Eight push buttons on a drone's remote each need a cap that passes the thumb's press to a switch on the board below. Taking the remote's outer face as zero, the cap works in a round hole of 10.8 mm through a shell whose inner side lies 1.9 mm down, and the switch's 3.5 mm plunger ends 4.8 mm down on the same axis, moves 0.25 mm and needs 1.6 N. It must not fall out when the remote is turned over; a hard thumb may press with 15 N, and 1,600,000 are needed a year.

Nothing has to fasten this cap: it drops in from behind, and the board keeps it there. A flange of 12.4 mm stops it in the 10.8 mm hole, 0.8 mm all round. The flange rests 0.4 mm below the shell, so that tolerances in shell, board and switch never hold the switch pressed.

The visible part is 10.4 mm across, which leaves 0.2 mm of play all round, and stands 1.7 mm above the face with a slightly domed top.

A solid plug of this size would sink, so the ABS cap is hollow with walls of about 1.1 mm. A central stem, 2.2 mm across at its end, rests on the plunger. At 15 N it carries 15 / 3.8 = 4 MPa. The whole part is round and draws straight off a core, which suits moulds with many cavities at this volume.

The model, in CadQuery:

```python
"""Key."""

import cadquery as cq

FACE_IN = -1.9
KEY_D = 10.4
KEY_PLAY = 0.4
RB_Z, RB_T = -11, 1.2  # remote board
TACT_H = 5

RB_TOP = RB_Z + RB_T

r, under = KEY_D / 2, FACE_IN - KEY_PLAY
profile = (
    cq.Sketch()
    .polygon([
        (0, RB_TOP + TACT_H), (1.1, RB_TOP + TACT_H), (1.2, 0.5), (r - 1.2, 0.05),
        (r - 1.1, under - 1), (r + 1, under - 1), (r + 0.98, under), (r, under),
        (r - 0.06, 1.1), (2, 1.7), (0, 1.7), (0, RB_TOP + TACT_H),
    ])
    .vertices(cq.selectors.NearestToPointSelector((r - 0.06, 1.1, 0)))
    .fillet(0.8)
    .reset()
    .vertices(cq.selectors.NearestToPointSelector((2, 1.7, 0)))
    .fillet(10)
    .reset()
)
key = cq.Workplane("XZ").placeSketch(profile).revolve(360, (0, 0, 0), (0, 1, 0))

result = key
```
